Design the support for a speaker, 84 × 32 × 32 mm, at the back of a small rover. It stands on the rear cross member, a 20 mm square beam whose rear face is x = 0 and whose top is 44 mm above the floor. The beam takes M5 screws in its rear slot, 34 mm above the floor, at y = 32 and 50; their nuts are threaded from 0.3 to 5.3 mm deep. The speaker's underside is 93 mm above the floor at y = 34.5 and rises by 12.5° toward larger y. Its middle is at x = -7 and y = 42.5, and its length lies 15° off the y axis. A computer's USB lead, 3.4 mm thick, passes backward at y = 49, about 79 mm up. Someone may knock the support backward with 30 N at 89 mm height. Ten are needed a year.

The knock acts 55 mm above the screws and bends the foot there. The foot is 34 mm wide and 6.6 mm thick, less two 5.5 mm holes: 1,650 N mm on 167 mm³ is 10 MPa. An M5 × 12 screw suits that thickness: it reaches 5.4 mm deep and fills the nut's 5 mm of thread.

Above the foot the post narrows to 21 mm and ends at y = 45, which lets the USB lead pass. A ledge 3 mm thick rests on the beam's top and takes the speaker's weight off the screws. From it a 4 mm rib runs up to the shelf.

The shelf is 48 × 25 mm and 4 mm thick, and lies at 12.5°, so that the speaker sits flat on double-sided tape. The stand is printed solid in PETG on its back. Shelf, ledge and rib then rise upright, and the bending load runs along the layers.

The part in FreeCAD (millimetres):

```python
"""Speaker stand. Stands behind the rear cross member; its shelf has the slope of the speaker's underside. x = 0 is the member's rear face."""

import FreeCAD as App
import Part
from FreeCAD import Vector
from math import cos, radians, sin, tan

M5_CLEAR = 5.5
PROFILE = 20
CLEARANCE = 24
CROSS_Z = CLEARANCE + PROFILE / 2
RAIL_UNDER = CLEARANCE + PROFILE
RAIL_Z = RAIL_UNDER + PROFILE / 2
FLANGE = 4.6  # under an M5 x 10 screw; the stand adds 2 for its M5 x 12, which then fills its slot nut and stays off the slot's floor
DECK_T = 6
DECK_UNDER = RAIL_UNDER + PROFILE
DECK_TOP = DECK_UNDER + DECK_T
SLOPE, SLOPE_Y = 12.5, -73
LOWER_EDGE = 4
STAND_Y, STAND_PITCH, STAND_FOOT_W, STAND_W, STAND_T = 41, 18, 34, 21, FLANGE + 2
SHELF_Y, SHELF_W, SHELF_L, SHELF_T = 14, 48, 25, 4
POST_Y = STAND_Y + (STAND_W - STAND_FOOT_W) / 2
SLOPE_Z = DECK_TOP - LOWER_EDGE * (sin(radians(SLOPE)) + cos(radians(SLOPE)) - 1)


def slope_height(y):
    """Height of the plane that the speaker lies on."""
    return SLOPE_Z + (y - SLOPE_Y) * tan(radians(SLOPE))


def slab(x, y, z):
    """Makes a box between two values on each axis."""
    return Part.makeBox(abs(x[1] - x[0]), abs(y[1] - y[0]), abs(z[1] - z[0]), Vector(min(x), min(y), min(z)))


def both(half):
    return (-half, half)


near, foot = STAND_Y - STAND_FOOT_W / 2, STAND_Y + STAND_FOOT_W / 2
far = near + STAND_W

# the post narrows above the foot, to let the computer's USB lead out
outline = [(near, CLEARANCE + 2), (foot, CLEARANCE + 2), (foot, RAIL_Z), (far, DECK_TOP), (far, slope_height(far) - 1), (near, slope_height(near) - 1)]
points = [Vector(0, y, z) for y, z in outline]
post = Part.Face(Part.makePolygon(points + points[:1])).extrude(Vector(STAND_T, 0, 0))

shelf = Part.makeBox(SHELF_L, SHELF_W, SHELF_T, Vector(STAND_T - SHELF_L, 0, -SHELF_T))
shelf = shelf.makeFillet(1.5, [e for e in shelf.Edges if abs(e.Length - SHELF_L) < 1e-6])
shelf.rotate(Vector(0, 0, 0), Vector(1, 0, 0), SLOPE)
shelf.translate(Vector(0, SHELF_Y, slope_height(SHELF_Y)))

# a ledge on the cross member, and a rib from it to the shelf
ledge = slab((-PROFILE / 2, 0), (near, foot), (RAIL_UNDER, RAIL_UNDER + 3))
rib = slab((-PROFILE / 2, 0), (POST_Y - 2, POST_Y + 2), (RAIL_UNDER, slope_height(POST_Y) - 2))
stand = post.multiFuse([shelf, ledge, rib]).removeSplitter()

for y in both(STAND_PITCH / 2):
    stand = stand.cut(Part.makeCylinder(M5_CLEAR / 2, STAND_T, Vector(0, STAND_Y + y, CROSS_Z), Vector(1, 0, 0)))

result = stand
Part.show(result)
```
